- Carries a servo motor above an electric cylinder and lets it slide to tighten a belt.
- Datum: the screw's axis and the bearing block's rear face; y is up.
- On the block: a centring rim of 53.94 mm, 3 mm proud; a locknut of 25 mm, up to 11 mm behind the face; M8 threads on a 56.5 mm square for through bolts; M5 threads at (±17, ±29.5).
- The motor comes from the front, its 42 mm pulley already fitted. Axis at y = 80, moving ±2 mm; pilot 60 x 2.5 mm; four M5 screws on a 75 mm circle.
- These screw into a sliding nut plate behind: 62 mm square, 5 mm thick, with a 21 mm tongue down to y = 23. An eccentric on an M5 screw at (-1, 33) lifts it.
- The screw's pulley starts 12.5 mm behind the datum.
- A belt cover needs M4 threads at (±14, 117).
- Loads: belt 320 N, 22.5 mm behind the datum; motor 2.6 kg.
- 400 a year.

The pulley leaves 12.5 mm, so the plate is 12 mm thick, 75 mm wide and 160.5 mm high. It is milled from 6061-T6 plate and anodised.

- A 54 mm recess, 3.5 mm deep, centres it on the block's rim. A 32 mm hole clears the locknut.
- The motor's pilot, screws and pulley all get upright slots with 4 mm of travel. The 60.1 mm pilot slot guides the motor sideways, and the 46 mm slot lets the 42 mm pulley through.
- A rear pocket, 5.3 mm deep, holds the nut plate 0.3 mm below the surface and stops it turning. The motor screws clamp over the remaining 6.7 mm.
- The eccentric's M5 thread is in the pocket's floor.
- Four counterbored M5 screws hold the plate by itself, so the belt can be reached with the through bolts out.

The model, in build123d:

```python
"""Motor plate."""

import math
from build123d import *

PITCH = {2: 0.4, 2.5: 0.45, 3: 0.5, 4: 0.7, 5: 0.8, 6: 1, 8: 1.25}
TAP_DRILL = {3: 2.5, 4: 3.3, 5: 4.2, 6: 5, 8: 6.8}
CLEARANCE = {2.5: 2.9, 3: 3.4, 4: 4.5, 5: 5.5, 6: 6.6, 8: 9}
COUNTERBORE = {3: 6, 4: 7.5, 5: 9, 6: 10.5, 8: 13.5}
DRILL_POINT = 118  # degrees
TAP_RUN_OUT = 3  # pitches of drilled hole under a blind thread
EDGE = 0.5  # broken edges and lead-ins
PILOT_PLAY = 0.06  # off every spigot's diameter
SPIGOT_LENGTH = 5  # of cap and block in the barrel
FRONT_SQUASH, REAR_SQUASH = 3, 4  # the polyurethane stop rings give a third of their length before metal meets metal
SEAL_SEAT = 5
PISTON_BODY, PISTON_PLAY = 40, 0.8
MAGNET_AT = 31.5
SLIDER_GAP = 0.3
NUT_FLANGE, NUT_ANGLES = 10, (45, 90, 135, 225, 270, 315)  # ball nut with the flange of DIN 69051 form B, of the make that has its grease port in a flat
RETAINER_NOSE = 2
RETAINER_PROUD = 3
SWITCH_OFFSET = 5  # beyond the magnet at each end of the stroke: a switch trips just past that end, and stays tripped up to the stop ring


class Frame:
    """The sizes of one frame: the first of each pair is frame 75, the second frame 56."""

    def __init__(f, column):
        def pick(*pair):
            return pair[column]

        # Caps and barrel
        f.width, f.corner = pick(75, 56), pick(6.5, 5)
        f.cap_length = pick(39, 28)  # front cap and bearing block alike
        # Frame 75 takes the flanges and feet of ISO 15552, size 63 (boss 45 d11, M8 on 56.5); frame 56 lies between two ISO sizes and takes the maker's own
        f.boss, f.boss_length = pick(44.85, 35.85), pick(14, 10)
        f.bolt, f.bolt_square = pick(8, 6), pick(56.5, 42)
        f.sleeve_head, f.sleeve_shank, f.sleeve_socket = pick(20, 15), pick(35, 25), pick(4, 3)
        f.sleeve_sunk = 1
        f.barrel, f.barrel_corner, f.barrel_length = pick(74, 55), pick(10, 8), pick(380, 278)
        f.barrel_thread = pick(20, 16)
        f.bore, f.seat = pick(63, 45), pick(68, 49)  # the profile is ordered with its bore to H11
        f.track, f.track_floor = pick(10, 9), pick(33.5, 24)  # anti-rotation grooves in the bore
        f.slot_at = pick(18.5, 14)
        f.plug_head, f.plug_hole, f.plug_length = pick(19, 14), pick(16, 11), pick(4.5, 4)
        f.breather_at, f.breather_flats, f.breather_height = pick(29, 21), pick(9, 7), pick(5, 4)
        f.breather, f.breather_thread = pick(6, 5), pick(8, 7)

        # Rod and its guide
        f.stroke = pick(300, 200)
        f.spare = pick(8, 7)  # from each end of the stroke to its stop ring; full speed with the payload going down takes 7.3 and 5.5 to stop
        f.rod, f.rod_out = pick(32, 25), pick(37, 27)
        f.rod_bore = pick(24, 17)
        f.fitting_length, f.flats, f.flats_length = pick(19, 14), pick(27, 21), pick(9, 7)
        f.eye, f.eye_pitch, f.eye_depth = pick(16, 12), pick(1.5, 1.25), pick(20, 14)  # takes a male rod end to ISO 12240-4
        f.stub, f.stub_length = pick(26, 20), pick(26, 18)  # the fitting's thread in the rod
        f.tail, f.tail_length, f.tail_bore = pick(27, 20), pick(22, 17), pick(21, 14)  # the piston's; short, but the peak thrust shears it by only 5 MPa
        f.wiper, f.wiper_length = pick(40, 32), 5
        f.bush, f.bush_length = pick(36, 28), pick(30, 20)  # wrapped bush to ISO 3547, in an H7 seat
        f.front_ring, f.front_ring_bore = pick(56, 42), pick(47, 35)

        # Piston, ball screw and bearings
        f.nose, f.nose_length, f.vent = pick(42, 30), pick(6, 4), pick(3, 2)
        f.slider_floor = pick(27.5, 19.5)
        f.air_hole, f.air_hole_at = 3.8, pick(24.5, 17)  # through the piston
        f.screw = pick(20, 12)
        f.nut, f.nut_length, f.nut_flange, f.nut_flats = pick(36, 24), pick(48, 42), pick(58, 40), pick(44, 30)
        f.nut_circle, f.nut_screw, f.nut_screw_length = pick(47, 32), pick(6, 4), pick(20, 18)
        f.tip, f.tip_groove, f.clip, f.support_length = pick(12, 8), pick(11.5, 7.6), pick(1, 0.8), pick(10, 6)  # DIN 471
        f.support_flute = pick(6, 3)
        f.rear_ring, f.throat = pick(35, 24), pick(24, 16)  # the ring's bore is that of the wall behind it
        f.journal, f.bearing, f.bearing_width = pick(15, 8), pick(35, 22), pick(11, 7)  # 7202 B and 708 A; the journals lie under the raceways' roots of 17 and 9.9
        f.abutment = pick(29, 17.5)  # bore of the nose that clamps the outer rings
        f.spacer, f.spacer_length = pick(20, 14), pick(10, 9)
        f.shaft_seal = pick(28, 22)
        f.retainer, f.retainer_circle = pick(54, 42), pick(44, 34)
        f.retainer_screw, f.retainer_screw_length = pick(4, 3), pick(12, 10)
        f.locknut, f.locknut_width, f.locknut_screw = pick(25, 16), pick(8, 7), pick(4, 3)  # M15 x 1 and M8 x 1
        f.drive, f.drive_at, f.drive_length = pick(12, 6), pick(12.5, 11), pick(28, 11)  # from the block's rear face
        f.kit_efficiency, f.idle = pick(0.97, 1), pick(0.25, 0.12)  # of belt or coupling; N m that the preloaded nut, the bearings and the lips drag

        # Servo motor, from its flange's face rearward
        f.motor, f.motor_flat, f.motor_flute = pick(66, 50), pick(21, 15), pick(8, 7)
        f.motor_ear, f.motor_flange, f.motor_stator = pick(8, 6), pick(24, 17), pick(100, 73)
        f.motor_shield, f.motor_brake, f.motor_length = pick(110, 81), pick(153, 113), pick(196, 145)
        f.motor_square, f.rim_screw_at = pick(67.5, 55), pick(18, 13.5)
        # Servo flanges and shaft ends as in IEC 60072: pilot 60, circle 75, shaft 14 x 30 (70 class); pilot 40, circle 63, shaft 9 x 20 (55 class)
        f.motor_circle, f.motor_screw, f.motor_screw_length = pick(75, 63), pick(5, 4), pick(20, 16)
        f.tie, f.tie_at = pick(3, 2.5), pick((29, 16), (22.2, 11))
        f.power_at, f.signal_at = pick(84, 63), pick(172, 129)
        f.elbow, f.elbow_foot, f.elbow_height, f.elbow_reach = pick(22, 16.5), pick(26, 20), pick(28, 21), pick(35, 26)
        f.motor_pilot, f.shaft, f.shaft_length = pick(60, 40), pick(14, 9), pick(30, 20)
        f.motor_bore, f.rotor, f.end_turns = pick(58, 44), pick(35, 26), pick(9, 7)
        f.motor_journal, f.motor_bearing, f.motor_bearing_width = pick(15, 10), pick(32, 22), pick(9, 6)  # 6002 and 6900
        f.motor_bearing_at = pick(5, 4)
        f.brake_length, f.brake_plate = pick(20, 15), pick(4, 3)
        f.board_at = f.motor_brake + pick(10, 8)
        f.lead_hole, f.power_lead, f.thin_lead = pick(13, 10), pick(3, 2), pick(1.5, 1.2)
        f.watts, f.torque, f.brake_torque = pick(600, 300), pick(1.91, 0.95), pick(3, 1.5)  # N m

        # Stations along the cylinder, from the front cap's face, with the rod retracted
        f.barrel_end = f.cap_length + f.barrel_length
        f.block_end = f.barrel_end + f.cap_length
        f.cap_end = f.cap_length + SPIGOT_LENGTH
        f.piston_at = f.cap_end + FRONT_SQUASH + f.spare + f.stroke
        f.nut_at = f.piston_at + PISTON_BODY
        f.rear_ring_proud = f.nut_screw + REAR_SQUASH  # the heads of the nut's screws stay clear of the block
        f.well_floor = f.nut_at + NUT_FLANGE + f.spare + f.rear_ring_proud
        f.rod_length = f.rod_out + f.piston_at - f.nose_length
        f.locknut_at = f.block_end + RETAINER_PROUD
        f.bearings_end = f.locknut_at - f.spacer_length
        f.bearings_at = f.bearings_end - 2 * f.bearing_width  # the ball screw's shoulder
        f.screw_tip = f.cap_end - f.nose_length - f.tail_length - EDGE  # where the ball thread ends
        f.home_switch = f.piston_at + MAGNET_AT + SWITCH_OFFSET
        f.end_switch = f.piston_at + MAGNET_AT - f.stroke - SWITCH_OFFSET
        f.shaft_seal_at = f.locknut_at - SEAL_SEAT
        f.bush_at = f.wiper_length - f.boss_length + 2

        # Sizes and patterns that follow
        f.spigot = f.seat - PILOT_PLAY
        f.piston = f.bore - PISTON_PLAY
        f.recess = f.nose + 2  # room ahead of the piston's nose at full stroke
        f.well = f.nut_flange + 2  # takes the nut's flange and its screws at the other end
        f.register = f.tail + 0.5  # the rod's bore on the piston's pilot
        f.pocket_floor = PISTON_BODY + NUT_FLANGE - f.nut_length - 1
        f.sleeve_seat = f.sleeve_head + f.sleeve_sunk
        f.slider_height = f.track_floor - SLIDER_GAP - f.slider_floor
        f.retainer_length = f.spacer_length - RETAINER_NOSE
        f.retainer_sunk = f.retainer_screw + EDGE
        f.bolts = grid(f.bolt_square, f.bolt_square)
        f.nut_holes = polar(f.nut_circle, NUT_ANGLES)
        f.retainer_holes = polar(f.retainer_circle, (45, 135, 225, 315))
        f.motor_holes = polar(f.motor_circle, (45, 135, 225, 315))
        f.air_holes = polar(2 * f.air_hole_at, (0, 180))
        f.support = f.rod_bore - 0.4
        f.support_flutes = polar(f.support + f.support_flute / 2, (45, 135, 225, 315))
        a, b = f.tie_at
        f.ties = [(a, b), (-b, a), (-a, -b), (b, -a)]


def grid(across, up):
    return [(-across / 2, -up / 2), (across / 2, -up / 2), (across / 2, up / 2), (-across / 2, up / 2)]


def polar(circle, angles):
    return [(circle / 2 * math.cos(math.radians(a)), circle / 2 * math.sin(math.radians(a))) for a in angles]


def thread_depth(screw, length, grip):
    """Full thread to two pitches beyond the tip of a screw that passes through grip."""
    return math.ceil(length - grip + 2 * PITCH[screw])


F75, F56 = Frame(0), Frame(1)
BELT_CENTRES = 80
PLATE_THICKNESS, PLATE_TOP, PLATE_CORNER = 12, 123, F75.corner  # the top is measured from the screw's axis
PLATE_SCREW = 5
PLATE_SCREWS = grid(34, 59)
PLATE_SCREW_SUNK = PLATE_SCREW + EDGE
MOTOR_SLOTS = [(x, y + BELT_CENTRES) for x, y in F75.motor_holes]
PLATE_RECESS, LOCKNUT_HOLE, PULLEY_HOLE = 3.5, 32, 46
TENSION_TRAVEL = 4  # the motor slides to tighten the belt
NUT_PLATE, NUT_PLATE_THICKNESS, NUT_PLATE_CORNER, NUT_PLATE_PLAY = 62, 5, 4, 0.3  # it carries the motor's four threads and slides with it
NUT_PLATE_SUNK = NUT_PLATE_THICKNESS + NUT_PLATE_PLAY
YOKE_AT, YOKE_WIDTH, YOKE_RIM = 33, 21, 4  # the tongue of the nut plate that the eccentric runs in, above the screw's axis
ECCENTRIC = 12
ECCENTRIC_SCREW = 5
THROW = TENSION_TRAVEL / 2
ECCENTRIC_PIVOT = (-THROW / 2, YOKE_AT)
COVER_DEPTH = 35
COVER_SCREW, COVER_SCREW_LENGTH, COVER_SCREW_SUNK, COVER_SCREWS = 4, 35, 6, [(-14, 117), (14, 117)]
COVER_THREAD = thread_depth(COVER_SCREW, COVER_SCREW_LENGTH, COVER_DEPTH - COVER_SCREW_SUNK)
LOW = (Align.CENTER, Align.CENTER, Align.MIN)
HIGH = (Align.CENTER, Align.CENTER, Align.MAX)


def contour(*corners):
    """Points (radius, z) of a closed turned contour through corners (diameter, z) or (diameter, z, chamfer)."""
    spots = [Vector(c[0] / 2, c[1]) for c in corners]
    points = []
    for k, corner in enumerate(corners):
        if len(corner) == 2:
            points.append(spots[k])
        else:
            points += [spots[k] + (near - spots[k]).normalized() * corner[2] for near in (spots[k - 1], spots[(k + 1) % len(spots)])]
    return [(round(p.X, 4), round(p.Y, 4)) for p in points]


def half_section(points):
    """The sketch that a turned piece is revolved from."""
    with BuildSketch(Plane.XZ) as section:
        with BuildLine():
            Polyline(*points, close=True)
        make_face()
    return section.sketch


def point_length(d):
    return d / 2 / math.tan(math.radians(DRILL_POINT / 2))


def drilled_hole(d, depth):
    """What a twist drill takes out, from z = 0 downward."""
    with BuildPart() as hole:
        revolve(half_section(contour((0, 0), (d, 0), (d, -depth), (0, -depth - point_length(d)))), Axis.Z)
    return hole.part


def tapped_hole(d, depth):
    """A blind thread with the drilled hole under it, from z = 0 downward."""
    with BuildPart() as hole:
        add(drilled_hole(TAP_DRILL[d], depth + TAP_RUN_OUT * PITCH[d]))
        Cylinder(d / 2, depth, align=HIGH)
    return hole.part


def end_edges(part, z):
    """The outer edges of the flat face at z."""
    return part.faces().filter_by(Plane.XY).filter_by_position(Axis.Z, z - 0.01, z + 0.01).sort_by(SortBy.AREA)[-1].outer_wire().edges()


def facing_rear(points, z):
    return [Location((x, y, z)) for x, y in points]


def plate_outline():
    with BuildSketch() as outline:
        with Locations((0, -F75.width / 2)):
            RectangleRounded(F75.width, PLATE_TOP + F75.width / 2, PLATE_CORNER, align=(Align.CENTER, Align.MIN))
    return outline.sketch


def upright_slots(points, width, travel, z=0):
    with BuildSketch(Plane.XY.offset(z)) as slots:
        with Locations(*points):
            SlotCenterToCenter(travel, width, rotation=90)
    return slots.sketch


def nut_plate_outline(play=0, travel=0):
    """A square round the motor's axis, with a tongue down to the eccentric; with play and travel, its pocket."""
    foot = YOKE_AT - ECCENTRIC / 2 - YOKE_RIM - (play + travel) / 2
    with BuildSketch() as outline:
        with Locations((0, BELT_CENTRES)):
            Rectangle(NUT_PLATE + play, NUT_PLATE + play + travel)
        with Locations((0, foot)):
            Rectangle(YOKE_WIDTH + play, BELT_CENTRES - foot, align=(Align.CENTER, Align.MIN))
        fillet(outline.vertices(), NUT_PLATE_CORNER)
    return outline.sketch


a, b = F75, F56

f = F75
with BuildPart() as plate:
    extrude(plate_outline(), PLATE_THICKNESS)
    Cylinder(f.retainer / 2, PLATE_RECESS, align=LOW, mode=Mode.SUBTRACT)
    extrude(upright_slots([(0, BELT_CENTRES)], f.motor_pilot + 0.1, TENSION_TRAVEL), PLATE_RECESS, mode=Mode.SUBTRACT)
    chamfer(plate.faces().sort_by(Axis.Z)[0].edges() + end_edges(plate, PLATE_THICKNESS), EDGE)
    Cylinder(LOCKNUT_HOLE / 2, PLATE_THICKNESS, align=LOW, mode=Mode.SUBTRACT)
    extrude(upright_slots([(0, BELT_CENTRES)], PULLEY_HOLE, TENSION_TRAVEL), PLATE_THICKNESS, mode=Mode.SUBTRACT)
    extrude(upright_slots(MOTOR_SLOTS, CLEARANCE[f.motor_screw], TENSION_TRAVEL), PLATE_THICKNESS, mode=Mode.SUBTRACT)
    extrude(Pos(0, 0, PLATE_THICKNESS) * nut_plate_outline(NUT_PLATE_PLAY, TENSION_TRAVEL), -NUT_PLATE_SUNK, mode=Mode.SUBTRACT)
    with Locations(ECCENTRIC_PIVOT):
        Cylinder(ECCENTRIC_SCREW / 2, PLATE_THICKNESS, align=LOW, mode=Mode.SUBTRACT)
    with Locations(*facing_rear(f.bolts, PLATE_THICKNESS)):
        Hole(CLEARANCE[f.bolt] / 2)
    with Locations(*facing_rear(PLATE_SCREWS, PLATE_THICKNESS)):
        CounterBoreHole(CLEARANCE[PLATE_SCREW] / 2, COUNTERBORE[PLATE_SCREW] / 2, PLATE_SCREW_SUNK)
    with Locations(*facing_rear(COVER_SCREWS, PLATE_THICKNESS)):
        add(tapped_hole(COVER_SCREW, COVER_THREAD), mode=Mode.SUBTRACT)

result = plate.part
```
